- The only control of a hand-held work light: a thumb presses it to step through the modes.
- Datum: the back face of the front panel, on the button's axis.
- The panel is 2.5 mm thick, with a 12.8 mm round hole.
- A tactile switch stands behind it. Its 3.5 mm plunger ends 1.7 behind the datum, moves 0.3 mm and clicks at 2.5 N. Its 6 × 6 mm body begins 3.2 behind the datum.
- It must not rattle, hold the switch down or fall out forwards.
- Dust and dirty hands.
- 100,000 a year.

A rigid cap would need a gap to move in, and could rattle there. I use silicone, which closes the hole at rest and takes up the play. Nothing stands behind its flange, so the switch's own spring pushes the button back. It is a round piece, pressed in a mould that parts at the flange.

The flange is 15 mm across and 0.9 mm thick. It lies behind the 12.8 mm hole, so the button cannot come out forwards. The body is 12.4 mm across, 0.2 mm clear all round. Its dome rises 1.2 mm above the panel, enough for a thumb to find.

Under the dome a 4 mm stem reaches 1.95 mm behind the panel's back face. The plunger is at 1.7, so the stem rests on it with 0.25 mm of preload and nothing rattles. The web round the stem is only about 0.9 mm thick, so this preload should stay under 1 N, well below the 2.5 N that clicks the switch.

The part in OpenSCAD (millimetres):

```openscad
// Button. z points out of the panel, from its back. The thin dome holds the stem on the switch with under 1 N.

$fn = 96;

PANEL_FACE = -14.8;
PANEL_THICK = 2.5;
PANEL_BACK = PANEL_FACE + PANEL_THICK;
BUTTON_D = 12.4;
BUTTON_PRELOAD = 0.25;
BOARD_X = -4.4;
BOARD_THICK = 1.2;
BOARD_TOP = BOARD_X - BOARD_THICK;
SWITCH_HIGH = 5;

r = BUTTON_D / 2;
stem = PANEL_BACK - BOARD_TOP + SWITCH_HIGH - BUTTON_PRELOAD;
dome_r = (r^2 + 1) / 2; // the dome rises 1 mm over the radius r
dome_angle = asin(r / dome_r);
dome_steps = 16;

rotate_extrude()
    polygon(concat(
        [
            [0, stem],
            [2, stem],
            [2, 2.7],
            [r - 1, 2.1],
            [r - 1, -0.9],
            [r + 1.3, -0.9],
            [r + 1.3, 0],
            [r, 0],
            [r, 2.7]
        ],
        [
            for (i = [1 : dome_steps])
                let (a = dome_angle * (1 - i / dome_steps))
                    [dome_r * sin(a), 3.7 - dome_r + dome_r * cos(a)]
        ]
    ));
```
